A 1.31 kg camera drone lands on two of these, one each side, so 20,000 are needed a year. Grass, gravel and hard landings are normal, and the customer replaces a broken one with a screwdriver. Datum: ground under the aircraft's centre, x forward, y toward this side, z up, in mm.
- Hull face: the plane y = 72.4 + 0.272|x| − 1.12(141 − z).
- Hull sockets, level along y: 6.5 across and 7 deep at x ±13.8 and ±38.5, z 135, each with a pilot for a 2.2 mm tapping screw.
- Hull mortises: 8.2 x 4.6, 8.3 deep, at x ±28, z 127.2.
- Rubber pads 1.5 thick go underneath, x 64.5 to 97 at both ends, y 95.4 to 105.8.
- The camera needs everything within y 50.
- Load: 50 N outward at the middle of the ground contact.

The knock acts about 135 mm below the screws, so each of two feet sees 25 N x 135 mm = 3.4 N m. That calls for a stiff, tough plastic: PA6 with 30% glass, moulded in one piece.

The outward knock pulls each foot's low corner down, away from the hull. A tenon, 8 x 4.4 mm, fills the mortise there and takes about 200 N over a 16 mm lever. Bending at its root is about 32 MPa, or 55 MPa if only its tip bears. Two spigots per foot locate the skid, and their screws go in level from outside, where a screwdriver reaches.

The legs drop beside the camera to a knee at z = 54 mm, then splay to a rail 196 mm long for a wide stance.

Thick nylon would sink and warp, so the legs are pocketed from the inner side with ladder ribs left between. The rail is hollowed from below into a zigzag of 1.4 mm ribs under a roof 1.4 to 1.8 mm thick. The pads cover its end hollows.

The model, in FreeCAD:

```python
"""Skid."""

import math
import FreeCAD as App
import Part
from FreeCAD import Vector

ARM = 180
WALL, DRAFT = 1.5, 1.0
BLEND = WALL / 2
ROOT_BLEND = 0.4
SEAM, FLOOR = 141, 120.8
NOSE = 72.4
SIDE_CORNER = (60, 21)
STEP = 104
STEP_RIM = 21
SMALL_CLEAR = 2.5
RAIL = [(90.5, 94.7), (98, 102.5), (94.2, 106.5)]
RAIL_Z, RAIL_TOP, RAIL_ROOF = 1.5, 7.5, 2
PAD = [(71.5, 95.4), (90.2, 95.4), (97, 102.5), (93.9, 105.8), (68, 105.8), (64.5, 102.4)]
ZIGZAG_PITCH, ZIGZAG_COUNT, SKID_RIB, RAIL_ROOF_T = 22, 3, 1.4, 1.8
KNEE_Z = 54
LEG = [(17.5, 66.5), (23.5, 62.8), (29, 66), (34, 72.5), (31, 75.3), (18.3, 72)]
ANKLE = [(74, 96), (81, 95), (88, 95.3), (91.5, 99), (89, 102.5), (79, 101.5)]
LEG_POCKETS = [(19.6, 22.7, 70.3), (24.6, 30.6, 71.8)]  # from x, to x, y of the floor
ANKLE_POCKETS = [(78.6, 81.4, 99), (83.6, 88, 100.2)]
LEG_RIBS, LEG_POCKET_TOP = (57, 77, 97), 115
LEG_LAND, SHIN_LAND = 0.5, 0.8  # along x: the lips beside the pockets end 0.5 thick
SHIN_RIB_X, SHIN_RIB_PITCH, SHIN_RIBS = 35.5, 10.7, 5
FOOT, FOOT_T = [(4, 138.3), (27.6, 121.2), (51, 138.3)], 2.3  # x, z on the hull's facet
SPIGOT_D = 6.2
SPIGOT_DEPTH = 7
TENON = (8, 4.4)
TENON_AT = (28, 127.2)
TENON_DEPTH = 8
FOOT_SCREWS, FOOT_WELL = [(13.8, 135), (38.5, 135)], 4.5  # x, z; the screws lie level


def tan(degrees):
    return math.tan(math.radians(degrees))


def on_arm(r, s, z, angle=45):
    return App.Rotation(Vector(0, 0, 1), angle).multVec(Vector(r, s, z))


def facet(a, b, c, inside=Vector(0, 0, SEAM)):
    """The plane through three corners, as a point and a normal facing away from inside."""
    normal = (b - a).cross(c - a).normalize()
    return a, normal if normal.dot(a - inside) > 0 else -normal


def moved(plane, by):
    """A plane moved along its normal."""
    origin, normal = plane
    return origin + normal * by, normal


def flipped(plane):
    origin, normal = plane
    return origin, -normal


def trimmed(shape, plane):
    """A shape without what lies in front of a plane."""
    origin, normal = plane
    size = 3 * ARM
    front = Part.makeBox(2 * size, 2 * size, size, Vector(-size, -size, 0))
    front.Placement = App.Placement(origin, App.Rotation(Vector(0, 0, 1), normal))
    return shape.cut(front)


def faceted(facets):
    """A block trimmed by its facets."""
    block = Part.makeBox(3 * ARM, 3 * ARM, 2 * SEAM, Vector(-1.5 * ARM, -1.5 * ARM, 0))
    for plane in facets:
        block = trimmed(block, plane)
    return block


def facets_round(corners):
    """The facets of the convex block that has these corners."""
    corners, found = [Vector(*c) for c in corners], []
    middle = sum(corners, Vector()) * (1 / len(corners))
    for i, a in enumerate(corners):
        for j, b in enumerate(corners[i + 1:], i + 1):
            for c in corners[j + 1:]:
                if (b - a).cross(c - a).Length > 1e-6:
                    plane = facet(a, b, c, middle)
                    normal = plane[1]
                    if all((p - a).dot(normal) < 1e-6 for p in corners) and all((normal - f[1]).Length > 1e-5 for f in found):
                        found.append(plane)
    return found


def polygon(points):
    return Part.makePolygon([Vector(*p) for p in points + points[:1]])


def prism(outline, z0, z1):
    return Part.Face(polygon([(x, y, z0) for x, y in outline])).extrude(Vector(0, 0, z1 - z0))


def moved_in(outline, by):
    """An anticlockwise outline with every side moved inward."""
    corners = []
    for a, b, c in zip(outline[-1:] + outline[:-1], outline, outline[1:] + outline[:1]):
        m, n = (Vector(p[1] - q[1], q[0] - p[0], 0).normalize() for p, q in ((a, b), (b, c)))
        corner = Vector(b[0], b[1], 0) + (m + n) * (by / (1 + m.dot(n)))
        corners.append((corner.x, corner.y))
    return corners


def ruled(*sections):
    return Part.makeLoft([polygon(s) for s in sections], True, True)


def blended(pocket, r, above=-math.inf):
    """A pocket with its edges rounded, or only those above a height."""
    return pocket.makeFillet(r, [edge for edge in pocket.Edges if edge.CenterOfMass.z > above])


def shoulder_facet():
    return facet(on_arm(*SIDE_CORNER, FLOOR), Vector(0, NOSE, SEAM), on_arm(STEP, STEP_RIM, SEAM))


def foot_y(x, z):
    """Where the hull's facet lies behind a skid's foot."""
    o, n = shoulder_facet()
    return o.y - (n.x * (x - o.x) + n.z * (z - o.z)) / n.y


def peg(d, x, z, root, tip, draft=DRAFT / 2):
    """A level boss or core pin along y: d across at its tip."""
    long = abs(tip - root)
    return Part.makeCone(d / 2 + long * tan(draft), d / 2, long, Vector(x, root, z), Vector(0, tip - root, 0))


def foot_seats():
    """x, y and z of the two socket floors on the +x half."""
    return [(x, foot_y(x, z) - SPIGOT_DEPTH, z) for x, z in FOOT_SCREWS]


def tenon(length):
    """A foot's tenon from its tip outward."""
    (x, z), tip = TENON_AT, foot_y(*TENON_AT) - TENON_DEPTH
    sections = []
    for out in (0, length):
        a, b = (v / 2 + out * tan(DRAFT / 2) for v in TENON)
        y = tip + out
        sections.append([(x - a, y, z - b), (x + a, y, z - b), (x + a, y, z + b), (x - a, y, z + b)])
    return ruled(*sections)


def leg_section(z):
    share = max((KNEE_Z - z) / (KNEE_Z - RAIL_TOP), 0)
    return [(a + (c - a) * share, b + (d - b) * share, z) for (a, b), (c, d) in zip(LEG, ANKLE)]


def rail_roof():
    return Vector(0, RAIL[0][1], RAIL_TOP), Vector(0, tan(RAIL_ROOF), 1)


def pocket_section(k, z, shrink=0, mouth=False):
    """One column of a leg's pockets at height z: open toward the other skid, with draft. With mouth, the room over the land of its lip."""
    share = max((KNEE_Z - z) / (KNEE_Z - RAIL_TOP), 0)
    x0, x1, floor = (a + (b - a) * share for a, b in zip(LEG_POCKETS[k], ANKLE_POCKETS[k]))
    if mouth:
        lip, (a, b) = x1 if k else x0, leg_section(z)[2 * k:2 * k + 2]
        x0, x1, y = lip - 2 * SHIN_LAND, lip + 2 * SHIN_LAND, a[1] + (b[1] - a[1]) * (lip - a[0]) / (b[0] - a[0])
    else:
        land = LEG_LAND if z > KNEE_Z else SHIN_LAND
        x0, x1, y = (x0, x1 - land, floor) if k else (x0 + land, x1, floor)
    lean, z = 14 * tan(DRAFT), z - shrink * (floor - y) * tan(DRAFT)
    return [(x0 - lean, y - 14, z - shrink * lean), (x1 + lean, y - 14, z - shrink * lean), (x1, y, z), (x0, y, z)]


def height(shape):
    levels = [v.Z for v in shape.Vertexes]
    return max(levels) - min(levels)


def leg_pockets(mouth=False):
    """The two columns, parted by the ladder's ribs."""
    ribs = []
    for k in range(SHIN_RIBS):
        x, front, back = SHIN_RIB_X + k * SHIN_RIB_PITCH, LEG[1][1] - 18 + 5 * k, RAIL[2][1] - 20 + 5 * k
        ribs.append(prism([(x - SKID_RIB / 2 + 0.2, front), (x + SKID_RIB / 2 - 0.2, front), (x + SKID_RIB / 2 + 0.2, back), (x - SKID_RIB / 2 - 0.2, back)], 0, KNEE_Z + 1))
    pockets = []
    for k in range(len(LEG_POCKETS)):
        for low, high in zip(LEG_RIBS, (*LEG_RIBS[1:], LEG_POCKET_TOP)):
            pockets.append(ruled(pocket_section(k, low + SKID_RIB / 2, 1, mouth), pocket_section(k, high - SKID_RIB / 2, -1, mouth)))
        shin = ruled(pocket_section(k, RAIL_TOP + 1, 1, mouth), pocket_section(k, KNEE_Z, 0, mouth))
        for rib in ribs:
            shin = shin.cut(rib)
        pockets += shin.Solids
    return [pocket for pocket in pockets if height(pocket) > 2 * SKID_RIB]


def foot_flange():
    """The triangular flange."""
    return Part.Face(polygon([(x, foot_y(x, z), z) for x, z in FOOT])).extrude(Vector(0, FOOT_T, 0))


def gusset_corners():
    """The gusset between the flange and the leg."""
    on_flange = lambda x, z, out: (x, foot_y(x, z) + out, z)
    edge = lambda a, b, x: (x, a[1] + (b[1] - a[1]) * (x - a[0]) / (b[0] - a[0]))
    inner, low, outer = FOOT
    seat = [on_flange(*p, FOOT_T) for p in (edge(inner, low, LEG[0][0] - 0.15), low, edge(low, outer, LEG[3][0] + 0.15))]
    in_flange = lambda x, y: (x, y, FOOT[0][1] + (y - foot_y(x, FOOT[0][1]) - FOOT_T / 2) / (foot_y(x, 1) - foot_y(x, 0)))
    return seat + leg_section(LEG_POCKET_TOP + 1)[:4] + [in_flange(*LEG[0]), in_flange(*LEG[3])]


def foot_hollow(top):
    """The top of a leg is cored out from the hull's side."""
    return ruled(*[[(x, y, z) for x, y in moved_in(LEG, 2 - (z - LEG_POCKET_TOP) * tan(DRAFT))] for z in (LEG_POCKET_TOP + 1.2, top)])


def zigzag_pockets():
    """The triangles between the rail's ribs, and the two hollows under a pad, on the +x half. All run anticlockwise."""
    y0, y1, half = RAIL[0][1] + SKID_RIB / 2, RAIL[2][1] - SKID_RIB / 2, ZIGZAG_PITCH / 2
    pockets = []
    for k in range(2 * ZIGZAG_COUNT):
        base, tip, way = (y1, y0, -1) if k % 2 else (y0, y1, 1)
        pockets.append([((k - way) * half, base), ((k + way) * half, base), (k * half, tip)])
    x = (2 * ZIGZAG_COUNT - 1) * half
    end, middle, under_pad = PAD[0][0] - 0.5, ANKLE[1][0], moved_in(PAD, 0.3)
    parting = [(middle, under_pad[0][1]), (middle, under_pad[3][1])]
    return pockets + [[(x, y0), (end, y0), ((x + end) / 2, y0 + (end - x) / 2)], [under_pad[0], *parting, *under_pad[4:]], [parting[0], *under_pad[1:4], parting[1]]]


def tapered(outline, z0, z1):
    """An outline at z0 drawn to z1, narrowing with the draft."""
    narrow = moved_in(outline, abs(z1 - z0) * tan(DRAFT))
    return ruled([(x, y, z0) for x, y in outline], [(x, y, z1) for x, y in narrow])


def make_leg():
    shoulder = shoulder_facet()
    leg = ruled(leg_section(RAIL_TOP - 1), leg_section(KNEE_Z), leg_section(FOOT[0][1] - 0.3))
    leg = trimmed(leg, flipped(moved(shoulder, 0.5)))
    leg = leg.fuse(foot_flange())
    leg = leg.fuse(faceted(facets_round(gusset_corners())))
    leg = leg.fuse(trimmed(tenon(2 * TENON_DEPTH), moved(shoulder, 1))).removeSplitter()
    leg = leg.cut(leg_pockets(mouth=True))
    leg = leg.cut([blended(pocket, ROOT_BLEND) for pocket in leg_pockets()])
    leg = leg.cut(blended(foot_hollow(SEAM + 5), BLEND))
    for x, y, z in foot_seats():
        spigot = trimmed(peg(SPIGOT_D, x, z, y + SPIGOT_DEPTH + 6, y), moved(shoulder, 1))
        leg = leg.fuse(spigot).removeSplitter()
        leg = leg.cut([peg(FOOT_WELL, x, z, y + SPIGOT_DEPTH + 9, y + WALL), peg(SMALL_CLEAR, x, z, y + 2, y - 1)])
    return leg


def make_skid():
    outline = RAIL + [(-x, y) for x, y in RAIL[::-1]]
    skid = trimmed(tapered(outline, RAIL_TOP, RAIL_Z), rail_roof())
    for k, corners in enumerate(zigzag_pockets()):
        pocket = tapered(moved_in(corners, SKID_RIB / 2), RAIL_Z, RAIL_TOP - RAIL_ROOF_T)
        pocket = blended(pocket, ROOT_BLEND, above=RAIL_Z + 1)
        skid = skid.cut(pocket)
        if k:  # the first one lies across the middle
            skid = skid.cut(pocket.mirror(Vector(0, 0, 0), Vector(1, 0, 0)))
    leg = make_leg()
    return skid.fuse([leg, leg.mirror(Vector(0, 0, 0), Vector(1, 0, 0))]).removeSplitter()


result = make_skid()
Part.show(result)
```
